- Links a motor-driven rocker to the moving link of a force-feedback arm, in both push and pull.
- Ball centres: 153 mm apart, adjustable at assembly.
- At each end: a bought angle ball joint whose socket reaches 17.5 mm from the ball's centre and takes 8 mm of M4 thread, locked by a nut 2 mm thick. Both studs stand square to the rod and point the same way.
- Load: about 60 N either way, with the motor at its peak and the arm a little above mid travel.
- It moves behind the machine's open front, near the student's hands, and is touched when the machine is wiped.
- 300 a year.

Subtracting the two sockets and adding back the thread inside them gives the length: 153 − 2 × (17.5 − 8) = 134 mm.

The sockets take M4, so plain 4 mm bar is the simplest rod: cut to length, chamfered and threaded at both ends. Buckling decides whether that is enough. For 4 mm steel over 153 mm the limit is π² × 193,000 × 12.6 / 153², about 1,000 N, far above the 60 N load. A thicker shank would only add moving mass.

Each thread is 12 mm long: 8 mm in the socket, 2 mm for the nut and 2 mm for setting. Since both studs must point the same way, a socket is set in whole turns, and each changes the length by 0.7 mm.

Stainless 303 threads cleanly and needs no paint, which would chip at the nuts. The rods are passivated.

CAD program (CadQuery, mm):

```python
"""Push rod."""

import cadquery as cq

V_ROD_L = 153
SOCKET_L = 17.5
ROD_D = 4
ROD_IN = 8


def rod_length(between):
    return between - 2 * (SOCKET_L - ROD_IN)


between = V_ROD_L

long, r = rod_length(between), ROD_D / 2

result = cq.Workplane("XY").circle(r).extrude(long).faces("<Z or >Z").edges().chamfer(0.5)
```
